- Fixed piston in an SF6 interrupter. A cylinder slides over it to compress gas, and 3150 A pass through it to its support tube. 900 a year.
- Datum: the tube's upper end face, z up. The tube is 120 mm outside, bored 96.5 mm for 24 mm, with eight M5 threads on a 108 mm circle.
- Cylinder: 126 mm bore, 128 mm stroke. Two 12 mm contact bands (2000 A each) and a 9 x 1.5 mm guide strip run in it. Its partition descends to z = 72.
- A 35 mm rod slides through the centre in two bushes, 39 mm outside, 20 mm long.
- Two valve rings, 53 to 93 mm, lift 4 mm on three M5 pins each, on a 74 mm circle. The upper one refills; its 14 mm holes lie ±21° from the pins. The lower one relieves; its holes lie ±47°. A 52 mm circlip stops it.
- Pressure: up to 4 bar.

This piston is also a conductor, a rod guide and a valve body. I turn it from 6061-T6 bar, which carries the current at low weight, and silver it for the joint and the bands.

A 96.4 mm spigot centres it in the tube, and its shoulder sits on the tube's end. The blast, 0.4 MPa x 11,500 mm² = 4.6 kN, presses that joint together. Eight sunk M5 screws hold it the rest of the time. The joint has about 3800 mm², or 0.83 A/mm².

The head is 125 mm, 0.5 mm clear of the cylinder all round, so only the bands and the guide strip in their three grooves touch it.

A 52 mm hub runs 40 mm down below the spigot. It puts the rod's bushes 90 mm apart between centres, which keeps the rod straight, and it carries the circlip.

Twelve 14 mm ports go right through. The six at ±47° are covered by the upper ring and refill the cylinder. The six at ±21° are covered by the lower ring and relieve it.

The part in FreeCAD (millimetres):

```python
"""Piston. Here z = 0 is the spigot's lower face, 20 mm below the brief's datum, the tube's upper end face."""

import FreeCAD as App
import Part
from FreeCAD import Vector
from math import cos, radians, sin

Z = Vector(0, 0, 1)


def polar(r, angle):
    return Vector(r * cos(radians(angle)), r * sin(radians(angle)), 0)


def circle_of(d, count, start=0):
    return [polar(d / 2, start + k * 360 / count) for k in range(count)]


def level(points, z):
    return [Vector(p.x, p.y, z) for p in points]


SLIP = 0.2
PITCH = {3: 0.5, 4: 0.7, 5: 0.8, 6: 1, 8: 1.25, 10: 1.5, 12: 1.75, 16: 2, 20: 2.5}
CLEAR = {4: 4.5, 5: 5.5, 6: 6.6, 8: 9, 10: 11, 12: 13.5, 16: 18, 20: 22}
PISTON_H = 70
PISTON_SPIGOT = 20
PISTON_HUB = 40
PISTON_SEAT = 96.5
BAND_AT, BAND_W, GUIDE_AT, GUIDE_W = (26, 42), 12, 58, 9
CYLINDER_BORE = 126
ACTUATOR_D = 35
VALVE_CIRCLE = 74
VALVE_T = 2
VALVE_LIFT = 4
VALVE_PORT_D = 14
CIRCLIP_GROOVE = (49, 2.15)
VALVE_PINS = circle_of(VALVE_CIRCLE, 3)
VALVE_PORTS, RELIEF_PORTS = [circle_of(VALVE_CIRCLE, 3, -angle) + circle_of(VALVE_CIRCLE, 3, angle) for angle in (47, 21)]  # each side of a pin
PISTON_SCREWS = circle_of(108, 8, 22.5)
PISTON_SINK = (10.5, 7)


def stepped(start, *steps):
    """A shaft along z from start, in steps of (diameter, z at which it ends)."""
    shafts = []
    for d, z in steps:
        shafts.append(Part.makeCylinder(d / 2, z - start, Vector(0, 0, start)))
        start = z
    return shafts[0].multiFuse(shafts[1:]).removeSplitter()


def bore(shape, d, length, places=(Vector(0, 0, 0),), along=Z):
    return shape.cut([Part.makeCylinder(d / 2, length, p, along) for p in places])


def drill(shape, d, depth, places, along=Z):
    """Blind holes that end in the drill's point."""
    shape = bore(shape, d, depth, places, along)
    return shape.cut([Part.makeCone(d / 2, 0, 0.3 * d, p + along * depth, along) for p in places])


def tap(shape, m, depth, places, along=Z):
    """Blind tapped holes, drilled three pitches deeper than the thread."""
    pitch = PITCH[m]
    shape = drill(shape, round(m - pitch, 1), depth + 3 * pitch, places, along)
    return bore(shape, m, depth, places, along)


def groove(shape, d0, d1, z0, z1):
    base = Vector(0, 0, z0)
    ring = Part.makeCylinder(d1 / 2, z1 - z0, base).cut(Part.makeCylinder(d0 / 2, z1 - z0, base))
    return shape.cut(ring)


stop = -VALVE_T - VALVE_LIFT
grooves = [(z, BAND_W, 1) for z in BAND_AT] + [(GUIDE_AT, GUIDE_W, 1.5)]

part = stepped(-PISTON_HUB, (52, 0), (PISTON_SEAT - SLIP / 2, PISTON_SPIGOT), (CYLINDER_BORE - 1, PISTON_H))
for z, width, depth in grooves:
    part = groove(part, CYLINDER_BORE - 2 * depth, CYLINDER_BORE, z, z + width)
part = groove(part, CIRCLIP_GROOVE[0], 52, stop - CIRCLIP_GROOVE[1], stop)  # for circlip DIN 471 52 x 2
part = bore(part, ACTUATOR_D + 2, PISTON_H + PISTON_HUB, [Vector(0, 0, -PISTON_HUB)])
part = bore(part, ACTUATOR_D + 4, 20, [Vector(0, 0, -PISTON_HUB)])
part = bore(part, ACTUATOR_D + 4, 20, [Vector(0, 0, PISTON_H)], -Z)
part = bore(part, VALVE_PORT_D, PISTON_H, VALVE_PORTS + RELIEF_PORTS)
part = tap(part, 5, 12, VALVE_PINS)
part = tap(part, 5, 12, level(VALVE_PINS, PISTON_H), -Z)
part = bore(part, CLEAR[5], PISTON_H, PISTON_SCREWS)
part = bore(part, *PISTON_SINK, level(PISTON_SCREWS, PISTON_H), -Z)

result = part.removeSplitter()
Part.show(result)
```
